A holding brake grips a friction disc; this hub ties the disc to the motor shaft. Measure from the shoulder on the shaft.

- Shaft: 29.97 mm, with a 6 x 6 x 14 key from 0.8 to 14.8 mm, its top 17.5 mm from the axis. A circlip groove begins at 16.5 mm.
- Disc: moulded phenolic, 6 mm thick, from 11 to 17 mm. It has 32 internal teeth, module 1.5, 20°, between 45.6 and 51.6 mm diameter, at full depth from 12.3 to 16.5 mm. It must slide freely along the hub by a few tenths.

The disc arrives from the far end, already shut inside the brake, so the fitter can't see the teeth. He only rocks the shaft until they find each other.

Torque is up to 20 N m, both ways, at about 100 °C. Yearly need: 3,000.

Twenty newton metres at the 24 mm pitch radius is 833 N, or 26 N on each of 32 teeth. Steel hardly notices; the phenolic disc is the softer partner, so C45 without hardening will do. The hub is turned, hobbed with a standard module 1.5 cutter and broached for the key.

It fills the 16.5 mm between shoulder and circlip, which also covers the whole key. The teeth are 51 mm over the tips and 0.08 mm thin, so the disc slides.

Blind assembly decides the far end. There the teeth taper from 51 to 45 mm over the last 1.2 mm, almost their whole depth, so the disc climbs on and drops into mesh as the shaft is rocked. The price is engagement: only 3 mm of full-depth teeth remain. With 2.7 mm of working height the pressure is 26 / (3 x 2.7) = 3.2 MPa, which phenolic bears.

The keyway reaches 17.8 mm from the axis and leaves about 4 mm under the tooth roots.

CAD program (CadQuery, mm):

```python
"""Brake hub."""

import math
import cadquery as cq

LEAD_IN = 0.5
FRONT_BEARING = (30, 62, 16, 39.6)
BRAKE_KEY = (6, 6, 14)
BRAKE_KEY_FLOOR = 11.5
KEY_CLEAR = 0.3
BACKLASH = 0.08
SPLINE_MODULE = 1.5
SPLINE_TEETH = 32
HUB_L = 16.5
HUB_NOSE_D = 45
HUB_NOSE_L = 1.2


def polar(radius, angle):
    return radius * math.cos(math.radians(angle)), radius * math.sin(math.radians(angle))


def section(points):
    """Half section of a turned shape, from (diameter, z) points."""
    return cq.Workplane("XZ").polyline([(d / 2, z) for d, z in points]).close()


def gear_outline(module, teeth, thinner=0.0, tip=1.0, root=1.25):
    """Involute teeth, 20 degrees, with a tooth on +x."""
    pitch, alpha = module * teeth / 2, math.radians(20)
    base, outer, inner = pitch * math.cos(alpha), pitch + module * tip, pitch - module * root

    def half(r):
        roll = math.acos(min(base / r, 1))
        thick = module * math.pi / 2 - thinner
        return math.degrees(thick / (2 * pitch) + math.tan(alpha) - alpha - math.tan(roll) + roll)

    middle, step = (inner + outer) / 2, 360 / teeth
    outline = cq.Workplane("XY").moveTo(*polar(inner, -half(inner)))
    for k in range(teeth):
        angle = k * step
        outline = (
            outline
            .threePointArc(polar(middle, angle - half(middle)), polar(outer, angle - half(outer)))
            .threePointArc(polar(outer, angle), polar(outer, angle + half(outer)))
            .threePointArc(polar(middle, angle + half(middle)), polar(inner, angle + half(inner)))
            .threePointArc(polar(inner, (k + 0.5) * step), polar(inner, (k + 1) * step - half(inner)))
        )
    return outline.close()


HUB_D, HUB_BORE = SPLINE_MODULE * (SPLINE_TEETH + 2), FRONT_BEARING[0]
HUB_KEYWAY = BRAKE_KEY_FLOOR + BRAKE_KEY[1] + KEY_CLEAR

blank = [(HUB_BORE + 2 * LEAD_IN, 0), (HUB_D, 0), (HUB_D, HUB_L - HUB_NOSE_L), (HUB_NOSE_D, HUB_L), (HUB_BORE, HUB_L), (HUB_BORE, LEAD_IN)]
spline = gear_outline(SPLINE_MODULE, SPLINE_TEETH, thinner=BACKLASH, tip=1.1).extrude(HUB_L)
keyway = cq.Workplane("XY").box(BRAKE_KEY[0], HUB_KEYWAY, HUB_L, centered=(True, False, False))

result = section(blank).revolve(360, (0, 0), (0, 1)).intersect(spline).cut(keyway)
```
